In an airliner's wheel, eight aluminium lugs must turn the brake's carbon rotor discs. A key on each lug takes the wear. Radii are from the wheel's axis, lengths from the wheel's joint plane toward the brake.

- Lug: 24 mm wide, its inner face at radius 200 mm, from 84 to 190 mm. It may be tapped.
- Rotors: from 86 to 290 mm, outer radius 210 mm. Their slots are 40.6 mm wide and reach in to radius 186 mm. The discs must slide along the key.
- A heat shield passes outside at radius 218 mm.
- Brake torque: 82 kNm a wheel, shared by eight keys.
- Hot, dry carbon dust.
- 1,280 a year.

The discs reach 100 mm beyond the end of the lug, so the key has to be a beam as well as a wear face. It is a steel channel, 210 mm long, that straddles the lug and carries on past it.

At radius 201 mm each key takes 82,000 / 0.201 / 8 = 51 kN, spread along the discs. The free end carries 25 kN at 50 mm: 1.25 kNm on a section of 5,050 mm³, or 247 MPa. 42CrMo4 bar stands that without hardening.

The key is 40 mm wide, for 0.6 mm of play in the slots, and 22 mm deep, from radius 192 to 214. Its floor is 8 mm thick and its legs nearly so. The legs grip 14 mm of the lug's flanks, and these take the torque. One M8 screw through a 9 mm hole only stops the key from sliding off.

The section is constant, so it mills quickly from bar. A 10 µm nickel coat keeps off rust.

The part in OpenSCAD (millimetres):

```openscad
// Drive key. x runs toward the brake from 84 mm off the wheel's joint plane, z outward from radius 192 mm.

$fn = 96;

PLAY = 0.1;
HOLE_M8 = 9;
LUG_FACE = 200;
LUG_W = 24;
LUG_Z = [84, 190];

// steel channels on the lugs drive the brake's rotors
KEY_W = 40;
KEY_R = [192, 214];
KEY_L = 210;
KEY_SCREW_Z = 178;

eps = 0.01;

module channel() {
    translate([-eps, -(LUG_W + PLAY) / 2, LUG_FACE - KEY_R[0]])
        cube([KEY_L + 2 * eps, LUG_W + PLAY, LUG_W]);
}

// lies along x, with its channel up
module drive_key() {
    height = KEY_R[1] - KEY_R[0];

    difference() {
        translate([0, -KEY_W / 2, 0])
            cube([KEY_L, KEY_W, height]);
        translate([KEY_SCREW_Z - LUG_Z[0], 0, -eps])
            cylinder(d = HOLE_M8, h = height + 2 * eps);
        channel();
    }
}

drive_key();
```
